Design the rear half of a toy robot's left shoulder, which closes round the arm's side hinge and turns with the arm on the torso. Taking the hinge's centre as origin, x outward along the swing axis, y back and z up, it meets the front half at y 0, whose hinge peg is 5.7 mm thick, ends at y 4.95 and is bored for a 2.3 mm screw; an arm link 6 mm thick, centred on y 0, with a shank 9 mm wide, centred on x 0, that hangs straight down at no lift and may swing no further in, and a sector of 11.3 mm radius that must stop after 61 degrees of lift, when its end stands 114 degrees up from x; a friction ring of 1.5 mm cord and 6 mm bore on the link's rear face, to be squeezed to 1.15 mm; a pivot with an 8.2 mm square on its corner and a 13 mm head, 1.8 mm thick, from x -6.45; and the torso's face at x -8.6. A child may put 30 N on the hand, 55.5 mm from the hinge, and 100,000 are needed a year.

The ring's squeeze sets how the arm feels, so it must not depend on how hard the screw is driven. The half therefore bottoms on the tip of the front half's peg, and its boss face stands at y 4.15, exactly 1.15 mm from the link.

It is moulded in ABS along the hinge: a barrel of 12.9 mm radius with a 1.4 mm wall. The peg enters a 5.85 mm bore 0.8 mm past the boss face, so side loads go from peg to boss and not through the screw. A 1 mm rib ties the boss to the wall above and below, and the screw's head is sunk.

At the stop, the hand's load becomes 30 x 55.5 / 10 = 167 N on the sector's end. A 4 mm thick block inside the wall takes this half's share, and the sector lands flat on it.

Half of a square seat and half of a head pocket close on the pivot, so it can neither turn nor pull out.

CAD program (FreeCAD, mm):

```python
"""Left shoulder rear."""

import math

import FreeCAD as App
import Part
from FreeCAD import Vector

SHELL_SLOPE = math.tan(math.radians(1.2))  # draft of the shells
RIB_SLOPE = math.tan(math.radians(0.7))  # draft of ribs and bosses
GAP = 0.1  # between pieces that lie in one another
GLAND = 1.15
CLEAR = 2.5
RECESS_D = 4.7
SEAT = 1.4
SHOULDER_R, SHOULDER_HALF, SHOULDER_FLAT, SHOULDER_BASE = 12.9, 12, 9, 7.5
RING_D = 19
CUFF_FACE = 8.6
PIVOT_D = 8
PIVOT_FLANGE_D = 13
PIVOT_HEAD = -6.45
LINK_T, LINK_W, LINK_R, LINK_HUB_D, HINGE_D = 6, 9, 11.3, 8.6, 6
LIFT_RANGE, SLOT_END = 61, 48
ARM_WALL = 1.4
LET_IN = 0.8  # the screw boss of one arm shell enters the other so far

ORIGIN = Vector(0, 0, 0)
X, Y = Vector(1, 0, 0), Vector(0, 1, 0)


def post(d, small, large):
    """A boss or core pin on the y axis: d across at the station small, and widening by its draft toward large."""
    length = large - small
    return Part.makeCone(d / 2, d / 2 + RIB_SLOPE * length, length, Vector(0, small, 0), Y)


def hole(d, start, end):
    return Part.makeCylinder(d / 2, end - start, Vector(0, start, 0), Y)


def rib(across, high, small, large):
    """A rib of a square section along y, widening by its draft from the station small toward large."""
    (x0, x1), (z0, z1), grow = across, high, RIB_SLOPE * (large - small)
    return Part.makeWedge(x0, small, z0, z0 - grow, x0 - grow, x1, large, z1, z1 + grow, x1 + grow)


def outline(points):
    return Part.Face(Part.makePolygon(points + points[:1]))


def rounding(before, corner, after, radius):
    """Start, middle and end of the arc that rounds a corner."""
    u = (before - corner).normalize()
    v = (after - corner).normalize()
    half_angle = u.getAngle(v) / 2
    reach = radius / math.tan(half_angle)
    middle = corner + (u + v).normalize() * (radius / math.sin(half_angle) - radius)
    return corner + u * reach, middle, corner + v * reach


def shoulder_body(inset=0.0, past=0.0):
    """A barrel about the side hinge, drawn out straight to its base on the torso."""
    r, half, base = SHOULDER_R - inset, SHOULDER_HALF - inset, SHOULDER_BASE - inset
    top, bottom = Vector(0, half, 0), Vector(0, -past, 0)
    rim = Vector(0, -past, r + past * SHELL_SLOPE)
    crest = Vector(0, 5.5 - 0.3 * inset, r - 5.5 * SHELL_SLOPE)
    brow = Vector(0, half, SHOULDER_FLAT - 0.55 * inset)
    crest_arc = rounding(rim, crest, brow, 13 - inset)
    brow_arc = rounding(crest, brow, top, 4 - inset)
    upright = Part.Face(Part.Wire([
        Part.makeLine(top, bottom),
        Part.makeLine(bottom, rim),
        Part.makeLine(rim, crest_arc[0]),
        Part.Arc(*crest_arc).toShape(),
        Part.makeLine(crest_arc[2], brow_arc[0]),
        Part.Arc(*brow_arc).toShape(),
        Part.makeLine(brow_arc[2], top),
    ]))

    barrel = upright.revolve(ORIGIN, Y, 180)
    sides = [face.extrude(Vector(-base - 1, 0, 0)) for face in (upright, upright.rotated(ORIGIN, Y, 180))]
    body = barrel.fuse(sides).removeSplitter()
    beyond = outline([
        Vector(-base - 5 * SHELL_SLOPE, -5, -20),
        Vector(-base + 20 * SHELL_SLOPE, 20, -20),
        Vector(-20, 20, -20),
        Vector(-20, -5, -20),
    ]).extrude(Vector(0, 0, 40))
    return body.cut(beyond)


def pivot_neck(start, end, more=0.0):
    """A square that stands on its corner."""
    tip = (PIVOT_D / 2 + 0.1 + more) * math.sqrt(2)
    square = outline([Vector(start, tip, 0), Vector(start, 0, tip), Vector(start, -tip, 0), Vector(start, 0, -tip)])
    return square.extrude(Vector(end - start, 0, 0))


def shoulder_notches():
    """The link's slot, and the seats of the pivot's square and head."""
    angle = math.radians(SLOT_END)
    slot = outline([
        Vector(-LINK_W / 2, -2, 0),
        Vector(-LINK_W / 2, -2, -20),
        Vector(20, -2, -20),
        Vector(25 * math.cos(angle), -2, 25 * math.sin(angle)),
        Vector(0, -2, 0),
    ]).extrude(Vector(0, LINK_T / 2 + GAP + 2, 0))
    rim, inside = PIVOT_FLANGE_D / 2 + GAP, ARM_WALL + 0.5 - SHOULDER_BASE
    head = outline([
        Vector(PIVOT_HEAD - 0.25, 0, 0),
        Vector(PIVOT_HEAD + 0.1, -rim, 0),
        Vector(inside, -rim, 0),
        Vector(inside, 0, 0),
    ]).revolve(ORIGIN, X, 360)
    return [slot, pivot_neck(-25, inside, 0.04), head]


def make_left_shoulder_rear():
    face = LINK_T / 2 + GLAND

    room = shoulder_body(ARM_WALL, 1)
    room = room.cut(post(LINK_HUB_D - 0.1, face, 14))
    room = room.cut(rib((-0.5, 0.5), (-15, 15), face + 1, 14))  # ties the boss to the wall above and below
    stop = rib((LINK_R - 2.6, SHOULDER_R + 3), (0.04, 4), 0, 14)  # the link's sector lands flat on it
    room = room.cut(stop.rotated(ORIGIN, Y, -(LIFT_RANGE + SLOT_END + 5)))

    shell = shoulder_body()
    base = min(shell.Faces, key=lambda f: f.CenterOfMass.x)
    shell = shell.makeFillet(1, [e for e in base.Edges if abs(e.CenterOfMass.y) > 0.1])
    ring = outline([
        Vector(1 - SHOULDER_BASE, 0, 0),
        Vector(1 - SHOULDER_BASE, 0, -RING_D / 2),
        Vector(0.25 - CUFF_FACE, 0, -RING_D / 2),
        Vector(-CUFF_FACE - 0.2, 0, 0),
    ]).revolve(ORIGIN, X, 180)
    shell = shell.fuse(ring).removeSplitter()
    shell = shell.cut(room)
    for notch in shoulder_notches():
        shell = shell.cut(notch)

    shell = shell.cut(hole(HINGE_D - 1.5 * GAP, 0, face + LET_IN))
    shell = shell.cut(hole(CLEAR, 0, 8))
    return shell.cut(post(RECESS_D, face + LET_IN + SEAT, 45))


result = make_left_shoulder_rear()
Part.show(result)
```
